People of up to 150 kg walk on a loose 1.9 mm plate in a cleanroom booth, and supports are needed between it and the floor tray below, which is levelled on jack screws and then shimmed up from the building's floor. From the tray's underside, its upper surface is at 1.52 mm and the plate's underside at 23.1 mm; the plate's folded end walls leave 830 mm of length. Five supports stand 135 mm apart, and the outer ones must leave room for M10 anchor bolts with 20 mm washers, centred 60 mm from the support's own middle line. Take 1500 N on one foot 250 mm long, and wet wiping with isopropanol. The yearly need is 1500.

Over a shim the load goes almost straight down, and the support needs height and a broad top. Between shims it must also carry the load as a beam.

A hat section does this in one piece of 1.52 mm stainless 304, laser cut and folded. It is 21.58 mm high, which exactly fills the space from tray to plate. Its crown is 53 mm across, 47 mm of it flat between the bends, so at 135 mm pitch the plate spans only 88 mm between neighbours. With a foot along the crown, the two webs see about 1500 / (2 × 250 × 1.52) = 2 MPa. That is with the floor close under the tray. Shimmed at its ends and middle, the support spans 405 mm, and the foot bends it with 1500 / 4 × (405 − 250 / 2) = 105 000 N mm. On a section modulus of about 1120 mm³ that makes 94 MPa, against 210 MPa at yield. Shims at the ends alone would make it about 230 MPa, so the tray must also be shimmed under the middle of each support.

The flanges lie flat on the tray for welding. They make the section 84 mm wide, or 42 mm each side of its middle, which leaves 8 mm to the anchor washers. At 810 mm long it stops 10 mm short of the available room at each end, clear of the plate's bends.

CAD program (FreeCAD, mm):

```python
"""Floor stiffener. z = 0 is the tray's upper surface, 1.52 above its underside."""

import FreeCAD as App
import Part
from FreeCAD import Vector

STIFF = 1.52
PLATE = 1.9
SILL_H = 25
FLOOR_HAT = (50, 17, 810)


def hat(crown, flange, length, height, t):
    """A hat section along y, its flanges on z = 0. Inside radii are t."""
    x = crown / 2
    half = [(x + t, height), (x + t, t), (x + flange, t), (x + flange, 0), (x, 0), (x, height - t)]
    section = half + [(-u, z) for u, z in half[::-1]]
    points = [Vector(u, -length / 2, z) for u, z in section]
    face = Part.Face(Part.makePolygon(points + points[:1]))
    shape = face.extrude(Vector(0, length, 0))

    inside = [(x + t, t), (x, height - t)]
    outside = [(x, 0), (x + t, height)]
    for radius, corners in ((t, inside), (2 * t, outside)):
        places = [Vector(side * u, 0, z) for u, z in corners for side in (-1, 1)]
        bends = [e for e in shape.Edges if any(e.CenterOfMass.distanceToPoint(p) < 0.001 for p in places)]
        shape = shape.makeFillet(radius, bends)
    return shape


def make_floor_stiffener():
    return hat(*FLOOR_HAT, SILL_H - PLATE - STIFF, STIFF)


result = make_floor_stiffener()
Part.show(result)
```
